- Brings one pole of a toy quadcopter's battery from the charger board inside the case to the case's front, where a spring contact meets it each time the battery slides in.
- Datum: top of the board, at the case's front face; y into the case, z up.
- Board: front edge at y 1.2; soldered joint on its top.
- Case: opening 5.2 mm wide, z −0.6 to 0.35. Outside, fins leave a channel about 5.5 mm wide and 2 mm deep.
- Spring contact: 4.5 mm wide, touches at about z −5, pushes toward +y with about 3 N.
- Current: 4.9 A for 12 minutes, 10.7 A at peak.
- Handled, and carried loose in pockets.
- 200,000 a year.

A flat strip with one right-angle bend does the whole job, so it is stamped from 0.3 mm brass in one die. Brass solders easily and carries the current: over roughly 10 mm of length and 5 x 0.3 mm of section it has about 0.4 mΩ, which makes 0.05 W at 10.7 A. Nickel plating keeps the contact face clean.

The width of 5 mm fits the case's opening with 0.1 mm a side and covers the 4.5 mm contact. The inner leg is 3.7 mm long, and 3.3 mm of it lies flat on the board for solder. The outer leg reaches down to z −6.5, about 1.5 mm past the point of touch.

The bend's inner radius is 0.9 mm, three times the thickness. It puts the outer leg 0.1 mm off the case, so the wall backs it when the contact pushes, and its face lies 1.6 mm deep between the fins.

The model, in OpenSCAD:

```openscad
// Pack terminal. The origin is the inner leg's end on the board's top, at the brief's y 4.5; x runs out of the case (the brief's -y), z up.

$fn = 96;

STRIP = 0.3;
STRIP_BEND = 0.9;
TERMINAL_W = 5;
TERMINAL_LEG = 3.7;
TERMINAL_DROP = 6.5;

// The bend's quarter arc, from the leg's end to the drop's top.
function bend(r) = [
    for (i = [0 : $fn / 4])
        let (a = 90 - i * 360 / $fn)
        [TERMINAL_LEG + r * cos(a), -STRIP_BEND + r * sin(a)]
];

module strip_profile() {
    under = concat(
        [[0, 0]],
        bend(STRIP_BEND),
        [[TERMINAL_LEG + STRIP_BEND, -TERMINAL_DROP]]
    );
    over = concat(
        [[0, STRIP]],
        bend(STRIP_BEND + STRIP),
        [[TERMINAL_LEG + STRIP_BEND + STRIP, -TERMINAL_DROP]]
    );
    polygon(concat(over, [for (i = [len(under) - 1 : -1 : 0]) under[i]]));
}

rotate([90, 0, 0])
    linear_extrude(height = TERMINAL_W, center = true)
        strip_profile();
```
